Three pivots on the front of a ground drone need the same small fixed eye: two for the hood's hinges and one for the foot of the damper that holds the hood open.

- Pin: 7.8 mm across. It also passes through a 6 mm eye on the moving side, and has 13 mm of grip for both eyes and their play.
- Mounting face: upright steel, 14.9 mm behind the pin's centre.
- At the hinges that face ends 2 mm below the pin's centre. At the damper its flat part ends 9.5 mm below.
- Load: 1,500 N from the damper, in any direction square to the pin.
- The hood swings about 100 degrees round the pin.
- Mud and rain. With three on each machine, 60 a year.

One shape can serve all three places if its foot suits the worse mounting face. There the flat ends 9.5 mm below the pin, so the foot starts at 10 mm and runs down to 34 mm, a 24 mm edge to weld.

The grip of 13 mm less the other eye's 6 mm leaves 7 mm. I use 6 mm mild steel plate, with 1 mm for play.

The eye is 20 mm across with an 8 mm hole. Beside the hole, 12 x 6 mm carries 1,500 N at 21 MPa. The foot works harder. At the worst slant the pull passes 26.5 mm from its middle, so 40 N m on a 24 x 6 mm edge makes 69 MPa, and the pull itself adds 9 MPa. The neck at the top of the weld works hardest. It is 16 mm wide and its middle lies 16.3 mm from the pin, so 24 N m on 16 x 6 mm makes 96 MPa, still low for this steel, which yields at 235 MPa.

The round eye gives the swinging side nothing to catch on. It is cut flat by laser and needs no fold.

The part in OpenSCAD (millimetres):

```openscad
// Tub lug, drawn lying flat: the origin is on the pin's centre line, x runs back to the mounting face and y is up.

$fn = 96;

SKIN = 2;
LUG = 6;
FIT_UP = 0.15;  // between a frame and the skin that is welded round it
FRONT_NOSE = -284;
HINGE_X = -301;
HINGE_D = 8;
HINGE_EYE_R = 10;
HINGE_FOOT = 34;

TUB_LUG_REACH = FRONT_NOSE - FIT_UP - SKIN - HINGE_X;
face = TUB_LUG_REACH;

module piece() {
    linear_extrude(height = LUG)
        difference() {
            union() {
                circle(r = HINGE_EYE_R);
                polygon([
                    [-HINGE_EYE_R, 0],
                    [face - 4, -HINGE_FOOT],
                    [face, -HINGE_FOOT],
                    [face, -HINGE_EYE_R],
                    [HINGE_EYE_R, 0]
                ]);
            }
            circle(d = HINGE_D);
        }
}

piece();
```
